One gloved hand holds a water-cooled heating head by this part, which closes the rear of the body, carries the thumb's push button and takes a 100 N pull at the middle of the hand; it may be at most 50 mm across where held, and 150 are made a year. Taking the barrel's rear face as datum, the barrel is 98 mm outside and has a 90 mm bore 13 mm deep, a notch on top 6.4 mm wide and 6.7 mm long, and four 4.5 mm screw holes 6 mm in front of the datum, 30° either side of top and bottom, with primary leads just inside. Two 8 mm cables, two 8 mm hoses and a 6 mm control cable run through to a strain relief 40.6 mm in diameter and 14 mm long, with an M3 thread in each side 4.5 mm from its front, and the button has an M12 x 0.75 shank 11 mm long, a 17 mm bezel and a 2 mm nut, 14 mm across flats.

A 33 mm bore takes the five lines; with a 3.5 mm wall the hand closes round 40 mm, over a length of 104 mm. The part is printed in ASA, standing on its rear end. The cone towards the barrel leans about 33° from the axis, so it needs no support.

A 100 N pull 52 mm behind the neck gives 5.2 Nm, or 1.5 MPa in the 40/33 mm section, low even across printed layers.

An 89.6 mm spigot and a key fit the barrel. Four bosses hold M4 inserts, and their closed floors keep screw tips off the leads.

The button screws in from outside onto a flat seat. Its nut sits in a hexagon pocket inside, where no spanner could reach. The seat lies 18 mm from the axis, where the flat is 17.4 mm wide and carries the 17 mm bezel all round. At 19 mm the flat would be only 12.5 mm wide, and the bezel would stand up to 0.9 mm clear of the grip at both sides. The rear collar is 48 mm across, bored 41 mm for the strain relief, with two sunk 3.4 mm holes for its side screws.

CAD program (CadQuery, mm):

```python
"""Grip. x runs back along the axis from the head's front face, so the barrel's rear face, the brief's datum, lies at x = 130 (JOINT_X); z points up, to the button."""

import math

import cadquery as cq

REAR_R = 49
GRIP_R = 20
COLLAR_R = 24
JOINT_X = 130
CONE_X = 140
NECK_X = 185
COLLAR_X = 289
END_X = 307
WALL = 3.5
PLAY = 0.2
M3_CLEAR = 3.4
SOCKET_R = 45
BORE_R = 44
SPIGOT_BORE_R = 42.6
SPIGOT_X = 118
KEY_L, KEY_W = 6.5, 6
SCREW_X = 124
INSERT_R = 44.6
SCREW_ANGLES = (30, -30, 150, -150)
BUTTON_X = 200.5
BUTTON_Z = 18  # low enough for a flat as wide as the button's bezel
BUTTON_NUT_Z = 14
BUTTON_D = 12
BUTTON_NUT_AF, BUTTON_NUT_T = 14, 2
COLLAR_SCREW_X, COLLAR_SEAT_R = 297.5, 22.2
CLAMP_X = 293
CLAMP_R = 20.5


def radial(tool, angle):
    return tool.rotate((0, 0, 0), (1, 0, 0), angle)


HALVES = (0, 180)

bore = GRIP_R - WALL
section = cq.Sketch().polygon([
    (SPIGOT_X, SPIGOT_BORE_R), (CONE_X + 2, SPIGOT_BORE_R), (NECK_X - 1, bore),
    (CLAMP_X - 4, bore), (CLAMP_X, CLAMP_R), (END_X, CLAMP_R), (END_X, COLLAR_R),
    (COLLAR_X, COLLAR_R), (COLLAR_X, GRIP_R), (NECK_X, GRIP_R),
    (CONE_X, REAR_R), (JOINT_X, REAR_R), (JOINT_X, SOCKET_R - PLAY),
    (SPIGOT_X, SOCKET_R - PLAY), (SPIGOT_X, SPIGOT_BORE_R),
])
for corner, radius in (((CONE_X, REAR_R), 15), ((NECK_X, GRIP_R), 12), ((COLLAR_X, COLLAR_R), 2.5), ((END_X, COLLAR_R), 1.5)):
    section = section.vertices(cq.NearestToPointSelector((*corner, 0))).fillet(radius).reset()
grip = cq.Workplane("XY").placeSketch(section).revolve(360, (0, 0, 0), (1, 0, 0))

# key
key = (
    cq.Workplane("XY", origin=(JOINT_X, 0, BORE_R - 0.5))
    .slot2D(2 * KEY_L, KEY_W)
    .extrude(8)
    .intersect(cq.Workplane("YZ").circle(REAR_R).extrude(JOINT_X))
)
grip = grip.union(key)

# blind bosses: their floors keep the screws off the leads
boss = cq.Workplane("XY", origin=(SCREW_X, 0, INSERT_R - 8)).circle(5).extrude(7.5)
insert = cq.Workplane("XY", origin=(SCREW_X, 0, INSERT_R - 8 + 1.2)).circle(2.5).extrude(8)
for angle in SCREW_ANGLES:
    grip = grip.union(radial(boss, angle)).cut(radial(insert, angle))

button_floor = cq.Workplane("XY", origin=(BUTTON_X, 0, BUTTON_NUT_Z - BUTTON_NUT_T))
grip = grip.union(button_floor.circle(10).extrude(5))
grip = grip.cut(button_floor.circle(BUTTON_D / 2 + 0.1).extrude(10))
# holds the nut while the button is screwed in from outside
grip = grip.cut(
    button_floor.polygon(6, (BUTTON_NUT_AF + 2 * PLAY) / math.cos(math.pi / 6)).extrude(BUTTON_NUT_T)
)
grip = grip.cut(cq.Workplane("XY", origin=(BUTTON_X, 0, BUTTON_Z)).circle(8.7).extrude(3))

collar_seat = cq.Workplane("ZX", origin=(COLLAR_SCREW_X, COLLAR_SEAT_R, 0))
collar_screw = collar_seat.circle(3.1).extrude(WALL).union(
    collar_seat.circle(M3_CLEAR / 2).extrude(-WALL)
)
for half in HALVES:
    grip = grip.cut(radial(collar_screw, half))

result = grip
```
